Between the two heads of a turning cable connector sits a ring that lets the upper head make more than a full turn without twisting the leads endlessly.

- The heads' shoulders are 16.5 mm apart and 36.4 mm in diameter.
- Each head enters with a hollow spigot 5.5 mm long: 32.94 mm for its first 3 mm, 31.5 mm beyond.
- Each spigot's end has a stop 2.5 mm deep, at 14.8 mm radius. One 3 x 10 mm pin in this ring must work against both.
- Five leads and a 7 mm sleeved spindle pass through the middle.
- Both joints are sealed against oil mist with 1 mm O-rings.
- A clamp force of 1.7 kN passes through, and so does the earth connection.
- Make 400 a year.

It is a plain turned ring, symmetrical end to end, so it can't be fitted the wrong way round. I turn it from 6061 tube and paint only the outside; the seats stay bare for the earth.

Each end has a 33 mm seat, 6 mm deep, so a head rests on the ring's face and its spigot never bottoms. Between the seats stands a web 4.5 mm thick with a 24 mm hole for leads and spindle. The pin is pressed through the web and stands out 2.75 mm on each side, of which 2.25 mm engages each stop.

The O-ring grooves are cut into the seats 0.8 mm from the ends, where they meet the full 32.94 mm of the spigots. Outside them only 0.9 mm of wall is left. That is the weakest section, about 100 mm², and 1.7 kN puts 17 MPa on it.

The model, in FreeCAD:

```python
"""Yellow sleeve."""

import FreeCAD as App
import Part
from FreeCAD import Vector

TIGHT = 0.02
EDGE = 0.3  # chamfer on turned edges
LEAD = 0.5  # depth of each seat beyond its spigot's end
GLAND_W = 1.5
GLAND_DEPTH = 0.8
SWIVEL_D = 36.4
BAND_L = 16.5
BAND_SEAT_D = 33
BAND_SEAT_L = 5.5
BAND_BORE = 27
BAND_LAND_D = 24
DOUBLE_PIN_D = 3
STOP_R = 14.8
BAND_GLAND_AT = 0.8


def ring_section(*points):
    """A face through points (r, z), to be revolved about z."""
    corners = [Vector(r, 0, z) for r, z in points]
    return Part.Face(Part.makePolygon(corners + corners[:1]))


def gland(inner, outer, start):
    """What is cut away for an O-ring, between two diameters."""
    base = Vector(0, 0, start)
    return Part.makeCylinder(outer / 2, GLAND_W, base).cut(Part.makeCylinder(inner / 2, GLAND_W, base))


swivel_r, seat_r, land_r = SWIVEL_D / 2, BAND_SEAT_D / 2, BAND_LAND_D / 2
land_start, land_end = BAND_SEAT_L + LEAD, BAND_L - BAND_SEAT_L - LEAD

YELLOW_SLEEVE = [
    # outside, upwards
    (swivel_r - 0.2, 0),
    (swivel_r, 0.2),
    (swivel_r, BAND_L - 0.2),
    (swivel_r - 0.2, BAND_L),
    # bore, downwards
    (seat_r + EDGE, BAND_L),
    (seat_r, BAND_L - EDGE),
    (seat_r, land_end),
    (land_r + EDGE, land_end),
    (land_r, land_end - EDGE),
    (land_r, land_start + EDGE),
    (land_r + EDGE, land_start),
    (seat_r, land_start),
    (seat_r, EDGE),
    (seat_r + EDGE, 0),
]
BAND_GLAND_D, BAND_GLANDS = BAND_SEAT_D + 2 * GLAND_DEPTH, (BAND_GLAND_AT, BAND_L - BAND_GLAND_AT - GLAND_W)

sleeve = ring_section(*YELLOW_SLEEVE).revolve(Vector(0, 0, 0), Vector(0, 0, 1), 360)
for start in BAND_GLANDS:
    sleeve = sleeve.cut(gland(BAND_BORE, BAND_GLAND_D, start))
sleeve = sleeve.cut(Part.makeCylinder((DOUBLE_PIN_D - TIGHT) / 2, BAND_L, Vector(0, STOP_R, 0)))

result = sleeve
Part.show(result)
```
